A desktop robot is held on its table plate by four toe clamps, and people must be able to release them with bare fingers. Your part tightens one clamp.

It runs on an M6 stud, which stands 14 mm above the clamp's flat top. The top is 24 mm wide and rounded about the stud. Normal work of the robot needs 420 N from each stud. A hard push on the arm would need about 1,250 N. Nothing else stands within 20 mm of the stud at that height.

Dry rooms, frequent use, 600 a year.

Fingers set the size. The usual factor of 0.2 doesn't serve here, because the nut rubs on a face 23 mm wide, on average 7.4 mm from the axis. Nut and clamp are both bare aluminium, which drags and galls when dry, so the thread and the face must be greased, and greased again when the nut starts to turn roughly. At a friction of 0.15, which holds only with that grease, each newton in the stud takes 0.16 N mm for the thread's pitch, 0.46 for its friction and 1.11 for the face, together 1.73 N mm. For 420 N the torque is about 0.73 N m. On a 24 mm knob that is a couple of 30 N, which thumb and finger can give. A full 1,250 N needs 2.2 N m, or 90 N at the rim. That is more than most fingers give, so a hard push may rock the robot on its plate. I accept it, because a knob much wider than the clamp would catch on sleeves.

Four hollows of 3.5 mm radius cut 2 mm into the rim, so the grip doesn't depend on friction. Their upright edges are rounded by 1 mm for the skin. The rim's top and bottom edges have a 0.5 mm chamfer, because milled edges left sharp would cut into fingers that turn the nut often.

The nut is 8 mm thick, which gives eight turns of thread in 6061 and leaves 6 mm of stud standing out. It is milled from bar, profile, thread and both chamfers in one clamping, the far chamfer with a double-angle cutter. A moulded knob with an insert would need a tool for only 600 pieces.

CAD program (FreeCAD, mm):

```python
"""Thumb nut."""

import math
import FreeCAD as App
import Part
from FreeCAD import Vector

PLATE = 8
CLAMP = 24
STUD = 6
NOTCH = 3.5  # radius of the finger notches
ROUND = 1  # radius of the lobe corners


def polar(radius, angle):
    return Vector(radius * math.cos(angle), radius * math.sin(angle), 0)


rim = CLAMP / 2
reach = rim + 1.5  # notch centres from the axis
inner = rim - ROUND  # corner centres from the axis

# angle between a notch centre and the centres of its two rounded corners
spread = math.acos((inner**2 + reach**2 - (NOTCH + ROUND)**2) / (2 * inner * reach))


def corner(angle, notch):
    """Rim end, middle and notch end of a rounded corner."""
    centre = polar(inner, angle)
    outward = polar(1, angle)
    inward = (notch - centre).normalize()
    middle = (outward + inward).normalize()
    return [centre + way * ROUND for way in (outward, middle, inward)]


lobes = []
for i in range(4):
    angle = math.radians(20 + 90 * i)
    notch = polar(reach, angle)
    first = corner(angle - spread, notch)
    last = corner(angle + spread, notch)
    next_lobe = polar(rim, angle + math.pi / 2 - spread)
    lobes += [
        Part.Arc(*first).toShape(),
        Part.Arc(first[2], polar(reach - NOTCH, angle), last[2]).toShape(),
        Part.Arc(*last[::-1]).toShape(),
        Part.Arc(last[0], polar(rim, angle + math.pi / 4), next_lobe).toShape(),
    ]

nut = Part.Face(Part.Wire(lobes)).extrude(Vector(0, 0, PLATE))

# bare fingers turn the rim
ends = [e for e in nut.Edges if abs(e.CenterOfMass.z - PLATE / 2) > PLATE / 4]
nut = nut.makeChamfer(0.5, ends)

nut = nut.cut(Part.makeCylinder(STUD / 2, PLATE + 2, Vector(0, 0, -1)))

result = nut
Part.show(result)
```
